Turning at 106 rpm, this wheel with its shaft must lift a 5 × 15 mm round-link chain, 16.8 mm wide, at 15.9 m/min. Distances run along the axis from the chain's middle, all to one side: a seal for a 32 mm shaft at 19.5 to 26.5 mm, a 6205 bearing at 28 to 43, a gear hub of 25 mm bore at 43 to 69 with an 8 × 7 × 20 key and a circlip, and a 6004 bearing at 88 to 100. The chain pulls 2.5 kN in use and 3.1 kN at proof load. A fixed guide surrounds the wheel at 29 mm radius, with 15 mm free on each side of the chain's middle. The chain runs oiled but dusty. Yearly need: 2,000.

15.9 m/min at 106 rpm is 150 mm a turn. Each pocket takes two pitches, 30 mm, so there are five pockets.

Wheel and shaft are one piece of 16MnCr5, turned from bar: no joint between them can work loose under the overhung pull. Case-hardening protects the pockets from the chain and leaves a tough core. The wheel is 56 mm across and 26 wide, inside the guide. Ball-milled pockets follow the ends of the lying links, with their floors 19.75 mm from the axis. A groove 6.4 mm wide, down to 29 mm diameter, clears the standing links.

The shaft steps down from 32 mm under the seal to 25 and then 20, so everything slides on from one end. The 32 mm step is also the 6205's shoulder. At that bearing's middle, 3.1 kN × 35.5 mm = 110 N m gives 72 N/mm² in the 25 mm shaft.

The part in CadQuery (millimetres):

```python
"""Chain wheel."""

import math
import cadquery as cq


def slope(angle):
    return math.tan(math.radians(angle))


K6 = 0.009
CHAIN_WIRE, CHAIN_PITCH, CHAIN_WIDTH, POCKETS = 5, 15, 16.8, 5
WHEEL_D, WHEEL_HALF, GROOVE_D, GROOVE_HALF = 56, 13, 29, 3.2
LINK_R = (CHAIN_WIDTH - CHAIN_WIRE) / 2  # a link's wire runs round two half circles, LINK_RUN each side of its middle
LINK_RUN = (CHAIN_PITCH + CHAIN_WIRE) / 2 - LINK_R
POCKET_FLOOR, POCKET_PLAY, POCKET_FLANK, POCKET_MOUTH = 19.75, 0.4, 33, 60  # a pocket's wall leans by these angles below and above the wire's middle
X_WEB = -43
X_SEATS = -88  # inner face of the 6004 bearing
WHEEL_SHAFT = [(20 + K6, -100, X_SEATS), (24.98, X_SEATS, X_WEB), (25 + K6, X_WEB, -28), (32, -28, -WHEEL_HALF), (WHEEL_D, -WHEEL_HALF, WHEEL_HALF)]
WHEEL_GROOVE = (23.9, -70.3, -69)
CHAIN_GROOVE = (GROOVE_D, -GROOVE_HALF, GROOVE_HALF)
KEY_8 = (8, 7, 20, 4)  # DIN 6885 A: width, height, length, sunk
WHEEL_KEY = (KEY_8, 25, -56)


def stepped(steps, edge=0.5):
    """The line (radius, z) of steps (diameter, from, to), with a chamfer on each free corner."""
    line = []
    for k, (d, start, end) in enumerate(steps):
        for z, way, other in ((start, 1, k - 1), (end, -1, k + 1)):
            drop = (d - steps[other][0]) / 2 if 0 <= other < len(steps) else math.inf
            line += [(d / 2 - edge, z), (d / 2, z + way * edge)][::way] if drop > 2 * edge else [(d / 2, z)]
    return line


def turned(outside):
    points = [(0, outside[0][1]), *outside, (0, outside[-1][1])]
    return cq.Workplane("XZ").polyline(points).close().revolve(360, (0, 0, 0), (0, 1, 0))


def groove(d, start, end):
    return cq.Workplane("XY", origin=(0, 0, start)).circle(d / 2 + 20).circle(d / 2).extrude(end - start)


def keyway(key, d, middle):
    """The pocket for a key, on the +x side of a shaft."""
    width, height, length, sunk = key
    plane = cq.Plane(origin=(d / 2 - sunk, 0, middle), xDir=(0, 0, 1), normal=(1, 0, 0))
    return cq.Workplane(plane).slot2D(length, width).extrude(height)


def link_pocket():
    """The bed of a lying link, about the link's middle: it follows the wire's curve, and opens out so that the next link swings in."""
    wire, run, top = CHAIN_WIRE / 2, LINK_RUN + POCKET_PLAY, WHEEL_D / 2 - POCKET_FLOOR - CHAIN_WIRE / 2 + 0.5
    flank = math.radians(POCKET_FLANK)
    waist = LINK_R + wire / math.cos(flank)

    def half_section(y):
        return (
            cq.Workplane("XZ", origin=(0, y, 0))
            .moveTo(0, -wire)
            .lineTo(LINK_R, -wire)
            .tangentArcPoint((LINK_R + wire * math.cos(flank), -wire * math.sin(flank)), relative=False)
            .lineTo(waist, 0)
            .lineTo(waist + top * slope(POCKET_MOUTH), top)
            .lineTo(0, top)
            .close()
        )

    bend = half_section(run).revolve(180, (0, 0, 0), (0, 1, 0))
    straight = half_section(0).extrude(run, both=True)
    return straight.union(straight.mirror("YZ")).union(bend).union(bend.mirror("XZ"))


seat = cq.Plane(origin=(POCKET_FLOOR + CHAIN_WIRE / 2, 0, 0), xDir=(0, 0, 1), normal=(1, 0, 0))
pocket = cq.Workplane(obj=link_pocket().val().moved(seat.location))

wheel = (
    turned(stepped(WHEEL_SHAFT))
    .cut(groove(*CHAIN_GROOVE))
    .cut(groove(*WHEEL_GROOVE))
    .cut(keyway(*WHEEL_KEY))
)
for k in range(POCKETS):
    wheel = wheel.cut(pocket.rotate((0, 0, 0), (0, 0, 1), k * 360 / POCKETS))

result = wheel
```
